On the right wing of a small jet, this control surface turns ±25° for pitch and roll. Measure along the hinge from the wing's wall at its inner end, and aft from the hinge axis. This surface starts 0.5 mm out from that wall, and a 6 mm wide wing lug, centred 243 mm out and 7.5 mm across round the hinge axis, carries the hinge rod between this surface and the next. The rod is 3 mm steel and runs in plain bushes 4.5 mm across and 5 mm long. The trailing edge lies 134 mm aft at the inner end and 108 mm at the outer. The wing is about 23 mm deep over the hinge at the inner end and 19 mm at the outer, and its rounded cove stands 0.8 mm outside that depth. A 3 mm thick lever blade, 52 mm out, enters from below between 12 and 42 mm aft; its ball, 34 mm under the hinge, takes 36 N. Two are made each year.

The lever puts 36 N x 34 mm = 1.2 N·m into this surface at one place, so twist along its 242 mm and the seat of the lever matter most.

I print it in PA12 as a closed 1 mm skin with four rows of box cells behind the hinge. The cells are left solid round the lever's slot, which is 3.3 mm wide for the bond. Ahead of the hinge the nose is a round 1.2 mm shell, concentric with the axis, so its gap to the cove stays 1.2 mm at every angle.

One bush sits in each end. The outer end is notched 3 mm, which gives the lug 0.5 mm of side room. Between the bushes the bore is 3.6 mm, so the rod touches only them. Cells and nose are open at the ends to let the powder out.

The part in build123d (millimetres):

```python
"""Right inner elevon.

It is drawn as the left one in the aircraft's axes: x toward the left wing tip, y aft from the nose, z up from the root chord.
There HINGE is the brief's datum, with x out along the hinge and y aft. The finished shape is then turned about the aircraft's
origin by NEST, to lie diagonally in the printer, and mirrored to the right.
"""

import math
from functools import cache
from build123d import *

BODY = [(0, 14, 1170, -21, 60, 61, 10, -76, -82, -44),
        (25, 28, 1170, -21, 58, 60, 10, -72, -80, -43),
        (50, 68, 1170, -21, 55, 57, 9, -66, -75, -39),
        (75, 136, 1170, -20, 51, 52, 7, -60, -67, -32),
        (100, 232, 1170, -18, 46, 46, 3, -54, -58, -23),
        (130, 340, 1171, -15, 41, 39, -1, -48, -46, -12),
        (175, 452, 1175, -12, 35, 32, -3, -39, -33, -6),
        (250, 584, 1184, -7, 28, 23, -2, -27, -19, -4),
        (320, 684, 1192, -3, 24, 19, -1, -20, -12, -3),
        (370, 736, 1198, 0, 22, 17, -1, -17, -10, -3)]
ROOT, TIP = BODY[-1], (1260, 1425, 1590, 91, 104, 109, 111, 88, 98, 109)
WING_SKIN = 1.0
CELL_WEB = 1.0
BOND = 0.15
HINGE_AT = 0.59
HINGE_X = 691
HINGE_D = 3
ELEVONS = {"inner": (0, 243, 47), "outer": (243, 650, 286)}  # from, to, linkage
HINGE_ROD, HINGE_LUGS = (-22, 700), (243, 450)
ROD_FLOAT = 3.5
PUSHROD = 62
HORN_T = 3
HINGE_BUSH = (4.5, 5)
LUG_W = 6
END_GAP = 0.5
BALL_W = 7
NEST = {"Wing root": (-85, 50, -39), "Wing middle": (6, -61, -23), "Wing outer": (-13, -85, -47), "Inner elevon": (-40, -82, 20), "Outer elevon": (72, -83, 9)}


def frame(origin, z=(0, 0, 1), x=None):
    return Location(Plane(origin, x_dir=x, z_dir=z))


def point(place, x=0, y=0, z=0):
    return (place * Pos(x, y, z)).position


def block(x0, x1, y0, y1, z0, z1, at=Location()):
    return Solid.make_box(x1 - x0, y1 - y0, z1 - z0, Plane((x0, y0, z0))).moved(at)


def peg(d, z0, z1, at=Location()):
    return Solid.make_cylinder(d / 2, z1 - z0, Plane((0, 0, z0))).moved(at)


def bar(d, a, b):
    return peg(d, 0, (Vector(b) - Vector(a)).length, frame(a, Vector(b) - Vector(a)))


def solids(shapes):
    return [s for shape in (shapes if isinstance(shapes, list) else [shapes]) if shape is not None for s in shape.solids()]


def less(shape, *tools):
    return Part(solids(Part(solids(shape)).cut(*solids(list(tools)))))


def plus(first, *others):
    return Part(solids(Part(solids(first)).fuse(*solids(list(others)))))


def within(shape, region):
    return Part(solids([s.intersect(r) for s in solids(shape) for r in solids(region)]))


def fair(rows, t):
    """The row at t on smooth curves through the given rows; t is the first column."""
    def slope(k):
        a, b, c = rows[max(k - 1, 0)], rows[k], rows[min(k + 1, len(rows) - 1)]
        p, q = b[0] - a[0], c[0] - b[0]
        return [((v - u) / p * q + (w - v) / q * p) / (p + q) if p and q else (w - u) / (p + q) for u, v, w in zip(a, b, c)]
    k = max([0] + [i for i in range(len(rows) - 1) if rows[i][0] <= t])
    h = rows[k + 1][0] - rows[k][0]
    f = (t - rows[k][0]) / h
    return [(1 + 2 * f) * (1 - f) ** 2 * a + f * (1 - f) ** 2 * h * p + f * f * (3 - 2 * f) * b + f * f * (f - 1) * h * q for a, b, p, q in zip(rows[k], rows[k + 1], slope(k), slope(k + 1))]


def foil_terms(p, q, e):
    """One side of an aerofoil as a polynomial in the root of the chord fraction, from its heights at 25, 64 and 100 %."""
    p, q = (p - 0.25 * e) / 0.375, (q - 0.64 * e) / 0.288
    a, b = (0.64 * p - 0.25 * q) / 0.39, (0.75 * q - 0.36 * p) / 0.39
    return 0, a, e, b - 2 * a, 0, a - b


def foil_height(heights, f):
    return sum(c * math.sqrt(max(f, 0)) ** k for k, c in enumerate(foil_terms(*heights)))


def foil(nose, chord, up, upper, lower):
    poles = lambda terms: [sum(math.comb(k, j) / math.comb(5, j) * terms[j] for j in range(k + 1)) for k in range(6)]
    top, bottom = ([nose + chord * f + up * h for f, h in zip(poles((0, 0, 1, 0, 0, 0)), poles(foil_terms(*side)))] for side in (upper, lower))
    return Wire([Edge.make_bezier(*top), Edge.make_line(top[-1], bottom[-1]), Edge.make_bezier(*bottom[::-1])])


def row_at(x):
    """The streamwise section at x, in the body or the wing."""
    wing = lambda x: [a + (b - a) * (x - ROOT[0]) / (TIP[0] - ROOT[0]) for a, b in zip(ROOT, TIP)]
    return wing(abs(x)) if abs(x) > ROOT[0] else fair([(-BODY[1][0], *BODY[1][1:]), *BODY, wing(ROOT[0] + 1)], abs(x))


def row_sides(r):
    return [z - r[3] for z in r[4:7]], [z - r[3] for z in r[7:10]]


def row_foil(x, r):
    return foil(Vector(x, r[1], r[3]), Vector(0, r[2] - r[1], 0), Vector(0, 0, 1), *row_sides(r))


def skin_z(x, y, side):
    """Height of the upper (1) or lower (-1) skin; side 0 is midway between them."""
    r = row_at(x)
    top, bottom = (r[3] + foil_height(h, (y - r[1]) / (r[2] - r[1])) for h in row_sides(r))
    return (top + bottom + side * (top - bottom)) / 2


def on_chord(x, f, side=0):
    r = row_at(x)
    y = r[1] + f * (r[2] - r[1])
    return Vector(x, y, skin_z(x, y, side))


X = Vector(1, 0, 0)
Z = Vector(0, 0, 1)
HINGE_WAY = (on_chord(TIP[0], HINGE_AT) - on_chord(HINGE_X, HINGE_AT)).normalized()
HINGE = frame(on_chord(HINGE_X, HINGE_AT), HINGE_WAY.cross(Z.cross(HINGE_WAY)), HINGE_WAY)
NOTCH = LUG_W / 2 + END_GAP
BUSH_SEATS = [("wing middle", ELEVONS["inner"][0], 1), ("wing middle", HINGE_LUGS[0] + LUG_W / 2, 1), ("wing outer", HINGE_LUGS[1] + LUG_W / 2, 1), ("wing outer", ELEVONS["outer"][1], -1),
              ("inner elevon", ELEVONS["inner"][0] + END_GAP, -1), ("inner elevon", HINGE_LUGS[0] - NOTCH, 1),
              ("outer elevon", HINGE_LUGS[0] + NOTCH, -1), ("outer elevon", HINGE_LUGS[1] - NOTCH, 1), ("outer elevon", ELEVONS["outer"][1] - END_GAP, 1)]
HINGE_BUSHES = [HINGE * Pos(s, 0, 0) * Rot(0, 90 * out, 0) for _, s, out in BUSH_SEATS]


def station(s):
    """On the hinge at a linkage, tilted so that the servo ahead of it lies midway between the skins."""
    p = point(HINGE, s - 25, -PUSHROD)
    return HINGE * Pos(s, 0, 0) * Rot(-math.degrees(math.atan2(skin_z(p.X, p.Y, 0) - p.Z, PUSHROD)), 0, 0)


STATIONS = {k: station(e[2]) for k, e in ELEVONS.items()}


@cache
def wing():
    return Solid.make_loft([row_foil(x, row_at(x)) for x in (ROOT[0] + 0.05, TIP[0] - 0.05)], True)


def inset(points, by):
    """A convex polygon, anticlockwise, with its sides moved inward."""
    out = []
    for a, b, c in zip(points[-1:] + points, points, points[1:] + points[:1]):
        n, m = (X.cross(d.normalized()) for d in (b - a, c - b))
        out.append(b + (n + m) * (by / (1 + n.dot(m))))
    return out


def cells(x0, x1, start, end, columns, rows):
    """Cells along the span between two lines of the wing: hexagons in so many rows, or plain boxes where rows is 0."""
    if rows:
        corners = ((2, 0), (1, 1), (-1, 1), (-2, 0), (-1, -1), (1, -1))
        shapes = [[(min(max(3 * c + du, 0), 3 * columns) / (3 * columns), (v + dv) / rows) for du, dv in corners if abs(v + dv) <= rows and (abs(du) < 2 or abs(v) == rows or 0 <= 3 * c + du <= 3 * columns)]
                  for c in range(columns + 1) for v in range(1 - rows - c % 2, rows + 1, 2)]
    else:
        shapes = [[((c + du) / columns, v) for du, v in ((1, -1), (1, 1), (0, 1), (0, -1))] for c in range(columns)]
    return [cell(x0, x1, start, end, shape) for shape in shapes]


def cell(x0, x1, start, end, shape):
    def outline(x):
        points = []
        for u, v in shape:
            f = start(x) + u * (end(x) - start(x))
            middle = on_chord(x, f)
            points.append(middle + Z * (v * (on_chord(x, f, 1).Z - middle.Z - WING_SKIN + CELL_WEB / 2)))
        return Wire.make_polygon(inset(points, CELL_WEB / 2))
    return Solid.make_loft([outline(x0), outline(x1)], True)


def line(f, aft=0):
    """A line of the wing at a chord fraction, moved aft by some millimetres."""
    return lambda x: f + aft / (row_at(x)[2] - row_at(x)[1])


def along_hinge(s0, s1, y0=-600, y1=400):
    return block(s0, s1, y0, y1, -150, 150, HINGE)


def half_depth(s):
    p = point(HINGE, s)
    return (skin_z(p.X, p.Y, 1) - p.Z) * Plane(HINGE).z_dir.Z


def hinge_cone(s0, s1, more):
    return Solid.make_cone(half_depth(s0) + more, half_depth(s1) + more, s1 - s0).moved(HINGE * Pos(s0, 0, 0) * Rot(0, 90, 0))


def hinge_bore(piece=None):
    """The rod's way, which it clears all round, with the seats for this piece's bushes."""
    way = bar(HINGE_D + 0.6, point(HINGE, HINGE_ROD[0] - ROD_FLOAT), point(HINGE, HINGE_ROD[1] + 20))
    seats = [peg(HINGE_BUSH[0] + 0.2, -HINGE_BUSH[1], 0.2, p) for (name, _, _), p in zip(BUSH_SEATS, HINGE_BUSHES) if name == piece]
    return plus(way, *seats) if seats else way


def nested(name, shape):
    with BuildPart() as piece:
        add(shape.moved(Rot(*NEST[name])))
    return piece.part


HORN_TENON = (12, 42, 1)  # from, to, top


@cache
def elevon(k):
    s0, s1 = ELEVONS[k][0] + END_GAP, ELEVONS[k][1] - END_GAP
    y0, y1, top = HORN_TENON
    seat = lambda more: block(BALL_W / 2 - more, BALL_W / 2 + HORN_T + more, y0 - more, y1 + more, -30, top + more, STATIONS[k])
    rooms = cells(point(HINGE, s0).X - 80, point(HINGE, s1).X + 10, line(HINGE_AT, 7), line(0.92 if k == "inner" else 0.87), 4 if k == "inner" else 3, 0)
    shape = plus(within(wing(), along_hinge(s0, s1, 0)), hinge_cone(s0, s1, -0.4))
    notches = [block(s - NOTCH, s + NOTCH, -30, 4.4, -30, 30, HINGE) for s in HINGE_LUGS]
    shape = less(shape, within(hinge_cone(s0 - 1, s1 + 1, -1.6), along_hinge(s0 - 1, min(s1 + 1, HINGE_LUGS[1]), -30, -3.5)))
    return nested(k.capitalize() + " elevon", less(less(shape, less(rooms, block(BALL_W / 2 - 1.5, BALL_W / 2 + HORN_T + 1.5, y0 - 2, y1 + 2, -30, 30, STATIONS[k]))), seat(BOND), *notches, hinge_bore(k + " elevon")))


piece = elevon("inner")

with BuildPart() as right:
    add(piece.mirror(Plane.YZ))

result = right.part
```
